- Job: a hand hold at the open front of a suspension bay on a radio-controlled ground vehicle. People pull or lean on it while they work there.
- Neighbours: two parallel 50 mm square steel rails, welded frame members. Their facing sides are 240 mm apart. They slope down toward the front at 14° and end in line.
- Position: the grip lies across the bay, ahead of the rail ends and above their top edge. A gloved hand needs at least 35 mm between grip and rail ends.
- Load: a hard pull of 500 N at the middle of the grip, in any direction.
- Environment: outdoors, mud and rain.
- Needed: 2 a year.

Two rails and a hand define this piece, so a single bent bar does the whole job. I use 12 mm round S235, which welds directly to the rails and leaves no tube end to fill with water.

Two 90° bends of 20 mm centreline radius make a U that is 240 mm wide outside. Both legs therefore lie flat against the rails' facing sides without packing. Each leg reaches 85 mm from its end to the grip's centreline. Leaning forward and up at 42°, about 35 mm of the leg lies along the rail for welding and about 50 mm stands free. The grip then clears the rail ends by 40 mm.

With 500 N at its middle, the grip bends with at most 500 N × 228 mm / 4 = 28.5 N m. The bar's section modulus is 170 mm³, so the stress is 168 MPa, below the 235 MPa yield.

The model, in build123d:

```python
"""Hoop."""

from build123d import *

HALF = 495
TUBE = 50
INNER = 155  # from the vehicle's middle to the near side of the inner rail
BAY_W = HALF - INNER - 2 * TUBE
HOOP_D = 12
HOOP_LEG = 85
HOOP_R = 20


def bent(diameter, wall, radius, *run):
    """Rod or tube that starts along +x and bends toward +y: straight, angle, straight, ..."""
    with BuildPart() as stock:
        with BuildLine() as path:
            last = Line((0, 0), (run[0], 0))
            for angle, straight in zip(run[1::2], run[2::2]):
                last = JernArc(last @ 1, last % 1, radius, angle)
                last = Line(last @ 1, last @ 1 + (last % 1) * straight)
        with BuildSketch(Plane.YZ):
            Circle(diameter / 2)
            if wall:
                Circle(diameter / 2 - wall, mode=Mode.SUBTRACT)
        sweep(path=path.wire())
    return stock.part


HOOP_RUN = (HOOP_LEG - HOOP_R, 90, BAY_W - HOOP_D - 2 * HOOP_R, 90, HOOP_LEG - HOOP_R)

result = bent(HOOP_D, None, HOOP_R, *HOOP_RUN)
```
